Inside an open sheet-metal hood on a robot arm, a small circuit board keeps the encoders' battery supply. It must be shut in against dust and splashes.

Measured from the board's centre and from the hood's flat wall behind it:

- The board is 130 by 70 mm. Four posts with M3 threads stand at ±60 and ±30 mm, and end 30.1 mm from the wall.
- A foam seal lies on the wall round the board, 2 mm thick when pressed.
- Six leads plug into a row at 22 mm above the centre, 18 mm apart. Their plugs are 16 by 5 mm.
- One trunk cable plugs in 24 mm below the centre. Its plug is 28 by 9 mm.
- The leads arrive with plugs fitted, and must go in and out while the board is shut in. Separate rubber pieces close the ways round them.
- Free wall: 80 mm to each side, 46 mm up.

The yearly need is 400.

This is a deep tub with a rim, wanted 400 times a year. Printing it from PA12 powder needs no mould, and the tub needs no draft.

The inside is 134 by 74 mm, which leaves 2 mm round the board. Walls and roof are 2 mm thick. The roof's underside lies at 30.1 mm, so it rests on the four posts, and 3.4 mm holes pass the M3 screws. Those screws also press the rim on the foam. The rim measures 146 by 86 mm and is 3 mm thick, and gives the seal a band 6 mm wide.

Two windows let finished plugs through. The six small plugs span 5 × 18 + 16 = 106 mm, so their window is 108 by 18 mm. The trunk's is 36 by 20 mm. Both have 4 mm corners, round which a rubber piece can seal.

CAD program (FreeCAD, mm):

```python
"""Board cover."""

import math
import FreeCAD as App
import Part
from FreeCAD import Vector

CLEAR = {3: 3.4, 4: 4.5, 5: 5.5, 6: 6.6, 8: 9, 10: 11, 14: 15.5, 16: 18}


def corners(width, height, x=0, y=0):
    return [(x + a * width / 2, y + b * height / 2) for a, b in ((1, 1), (-1, 1), (-1, -1), (1, -1))]


def square(width, height, r, x=0, y=0):
    """A rectangular face with rounded corners, centred on (x, y)."""
    arcs = []
    for k, (cx, cy) in enumerate(corners(width - 2 * r, height - 2 * r, x, y)):
        angles = [math.radians(90 * k + a) for a in (0, 45, 90)]
        arcs.append([Vector(cx + r * math.cos(a), cy + r * math.sin(a), 0) for a in angles])
    edges = []
    for arc, following in zip(arcs, arcs[1:] + arcs[:1]):
        edges.append(Part.Arc(*arc).toShape())
        edges.append(Part.LineSegment(arc[2], following[0]).toShape())
    return Part.Face(Part.Wire(edges))


def prism(z, face, length):
    """Extrudes a face upwards from height z."""
    return face.translated(Vector(0, 0, z)).extrude(Vector(0, 0, length))


HOOD_SHEET = 1.9
BOARD_HOLES = (120, 60)
BOARD_THICK = 2
STANDOFF = 8
INLET, OUTLETS = (0, -24), [(45 - 18 * k, 22) for k in range(6)]  # the encoders' trunk, and their six leads
BOARD_ROOM = (134, 74)
BOARD_RIM = (146, 86)
BOARD_POST = 22
TUB_WALL = 2
FOAM_SEATED = 2
TUB_FLOOR = STANDOFF + BOARD_THICK + BOARD_POST - HOOD_SHEET
BOARD_GASKET = (square(*BOARD_RIM, 10), square(*BOARD_ROOM, 4))
LEAD_WINDOW, TRUNK_WINDOW, WINDOW_SPOTS = (108, 18, 4), (36, 20, 4), [(0, OUTLETS[0][1]), INLET]  # width, height, corner

outside, opening = BOARD_GASKET
top = TUB_FLOOR + TUB_WALL

tub = prism(FOAM_SEATED, square(*(size + 2 * TUB_WALL for size in BOARD_ROOM), 4 + TUB_WALL), top - FOAM_SEATED)
tub = tub.makeFillet(1.5, [e for e in tub.Edges if e.CenterOfMass.z > top - 0.01])

cover = prism(FOAM_SEATED, outside, 3).fuse(tub).removeSplitter()
cover = cover.cut(prism(0, opening, TUB_FLOOR))
for window, spot in zip((LEAD_WINDOW, TRUNK_WINDOW), WINDOW_SPOTS):
    cover = cover.cut(prism(TUB_FLOOR, square(*window, *spot), TUB_WALL))
for x, y in corners(*BOARD_HOLES):
    cover = cover.cut(Part.makeCylinder(CLEAR[3] / 2, TUB_WALL + 2, Vector(x, y, TUB_FLOOR - 1)))

result = cover
Part.show(result)
```
